A drone's arms each end in a light that shows the pilot how the craft lies. This part closes the arm's end, holds the light's circuit board and lets the light out. The craft has six arms, and 200 are built a year, so 1,200 are needed.

From the end face of the arm's clamp:
- The clamp is a ring, 46 mm outside and 40.15 mm inside. The arm's tube ends 18 mm within it.
- Two M3 screws come through the ring from left and right, 9 mm inside the face. Their tips reach 3 mm into the bore.
- The board is round, 34.6 mm across and 1.6 thick, with a plug on its back. Its LEDs face outward.
- When the arms are folded, this end hangs just above the ground. Stay within 40 mm of the face and 45 mm below the arm's axis.
- It meets rain, sun and knocks.

The cap is window, plug and bumper in one, which calls for clear polycarbonate, in a UV-stabilised grade: the plain one yellows and turns brittle in the sun. Injection moulding gives its shape in one shot, with 1° of draft.

A spigot, 39.8 mm across at its root, reaches 16 mm into the clamp and stops 2 mm short of the tube. A 47 mm rim, 2.5 mm thick, seats on the clamp's face. The screws' tips enter 3.1 mm cross holes and pin the cap without pulling on the plastic.

The board drops in from behind into a 34.9 mm pocket and is bonded on a ledge, which lies 2 mm beyond the clamp's face. So the LEDs shine past the metal to all sides.

The dome stands 23 mm out, with side walls of about 2.5 mm, an end wall of 2 mm and a well-rounded nose for knocks on the ground. Seven ribs give fingers a grip when it is pulled off. A hollow lobe, 22 mm wide with 2 mm walls, hangs to 41 mm below the axis.

The model, in CadQuery:

```python
"""Light cap."""

import math
import cadquery as cq

CLAMP_TO = 45
LENS_D, LENS_RIM_D, LENS_RIM, LENS_L, LENS_WALL, LENS_NOSE, LENS_RIBS = 41, 47, 2.5, 23, 2, 9, 8
LENS_SPIGOT_D, LENS_SPIGOT_L, LENS_SCREW_X, LENS_PIN_HOLE = 39.8, 16, 36, 3.1
LOBE_W, LOBE_L, LOBE_Z, LOBE_R = 22, 17, -41, 7
LIGHT_D = 34.6
LIGHT_X = 2
LIGHT_LEDGE = 1
DRAFT = 1


def tan(degrees):
    return math.tan(math.radians(degrees))


def lens_room():
    """The hollow of the light cap and of its lobe. The cap stands on the clamp's end at z = 0 and points up; -y is down on the craft."""
    bore = LIGHT_D / 2 + 0.15
    deep = LENS_L - LENS_WALL
    room = (
        cq.Workplane("XZ")
        .polyline([
            (0, -LENS_SPIGOT_L),
            (bore + (LENS_SPIGOT_L + LIGHT_X) * tan(DRAFT), -LENS_SPIGOT_L),
            (bore, LIGHT_X),
            (bore - LIGHT_LEDGE, LIGHT_X),
            (bore - LIGHT_LEDGE - (deep - LIGHT_X) * tan(DRAFT), deep),
            (0, deep),
        ])
        .close()
        .revolve(360, (0, 0), (0, 1))
        .faces(">Z").edges().fillet(LENS_NOSE - 3.5)
    )
    length = -LOBE_Z - LOBE_R
    lobe = (
        cq.Sketch()
        .push([(0, LOBE_Z + LENS_WALL + length / 2)])
        .rect(LOBE_W - 2 * LENS_WALL, length)
        .reset()
        .vertices().fillet(LOBE_R - LENS_WALL)
        .reset()
        .circle(LENS_SPIGOT_D / 2 + 0.1, mode="s")
        .reset()
        .vertices(">Y").fillet(0.8)
        .reset()
    )
    return room.union(cq.Workplane("XY").placeSketch(lobe).extrude(LOBE_L - LENS_WALL, taper=DRAFT))


def lens_body():
    cone = LENS_D / 2 - 1.5
    body = (
        cq.Workplane("XZ")
        .polyline([
            (0, -LENS_SPIGOT_L),
            (LENS_SPIGOT_D / 2 - LENS_SPIGOT_L * tan(DRAFT), -LENS_SPIGOT_L),
            (LENS_SPIGOT_D / 2, 0),
            (LENS_RIM_D / 2, 0),
            (LENS_RIM_D / 2, LENS_RIM),
            (cone - LENS_RIM * tan(DRAFT), LENS_RIM),
            (cone - LENS_L * tan(DRAFT), LENS_L),
            (0, LENS_L),
        ])
        .close()
        .revolve(360, (0, 0), (0, 1))
        .faces(">Z").edges().fillet(LENS_NOSE - 1.5)
    )
    length = -LOBE_Z - 10
    lobe = (
        cq.Sketch()
        .push([(0, LOBE_Z + length / 2)])
        .rect(LOBE_W, length)
        .reset()
        .vertices().fillet(LOBE_R)
        .reset()
    )
    ribs = (
        cq.Workplane("XY")
        .polarArray(LENS_RIM_D / 2 - 3.5, -90 + 360 / LENS_RIBS, 360 / LENS_RIBS, LENS_RIBS - 1, fill=False)
        .rect(6.6, 2.2)
        .extrude(LENS_L - LENS_NOSE + 1, taper=DRAFT)  # grip ribs
    )
    return body.union(cq.Workplane("XY").placeSketch(lobe).extrude(LOBE_L, taper=DRAFT)).union(ribs)


body, room = lens_body(), lens_room()
pin_hole = (
    cq.Workplane("YZ", origin=(0, 0, LENS_SCREW_X - CLAMP_TO))
    .circle(LENS_PIN_HOLE / 2)
    .extrude(LENS_RIM_D, both=True)
)

result = body.cut(room).cut(pin_hole)
```
